A robot's wheel lead runs up through the middle of its steering drive, inside a motor shaft that spins at up to 1,400 rpm. This part shields the lead and also turns the slip ring's rotor with the wheel. Heights in mm from the drive's output face.

- Lead: 5.2 diameter, drawn through at assembly.
- Output carrier: bore 6.6, from 2.3 to 14.5. The part is fixed here and turns with it.
- Motor shaft: bore 7.5, from 15 to 69. No contact allowed.
- Slip ring rotor: slit clamp hub of 6.5 bore, from 71.2 to 77.2; its bore ends at 78.2. The clamp can pass 1 N m.
- Grease near the lower end.
- 160 a year.

The lead needs more than 5.2 mm inside and the spinning shaft allows less than 7.5 mm outside, so only a thin wall fits. Tube of 6.5 x 0.5 mm leaves a 5.5 mm bore for the lead and 0.5 mm all round to the shaft.

The wall is still strong enough for the clamp. At 1 N m the shear stress is 1,000 x 3.25/85 = 38 MPa, low for stainless steel 304. That steel also needs no coating, which would alter the fit in the clamp hub.

The piece is sawn from stock tube to 74.7 mm. It starts flush with the carrier's end at 2.3, so the full 12.2 mm of bore is there for glue, and it ends at 77, inside the hub. Both ends are deburred by hand, because the lead is pulled across them.

The part in CadQuery (millimetres):

```python
"""Guard tube."""

import cadquery as cq

LEAD = 0.4  # lead-in chamfer
OUT_BEARING = (50, 80, 13, 64.3, 4.9)  # crossed rollers: bore, outside, width, their circle and size
RING_Z = 14.5
CAP_TOP = 71
GUARD = (6.5, 0.5)  # tube that keeps the cable off the sun shaft
GUARD_TOP = CAP_TOP + 6
CARRIER = [(6.6, 2.3), (OUT_BEARING[0], 2.3, LEAD), (OUT_BEARING[0], 13), (58, 13), (58, RING_Z, LEAD), (6.6, RING_Z)]

size = GUARD
length = GUARD_TOP - CARRIER[0][1]
z = CARRIER[0][1]

result = (
    cq.Workplane("XY", origin=(0, 0, z))
    .circle(size[0] / 2)
    .circle(size[0] / 2 - size[1])
    .extrude(length)
)
```
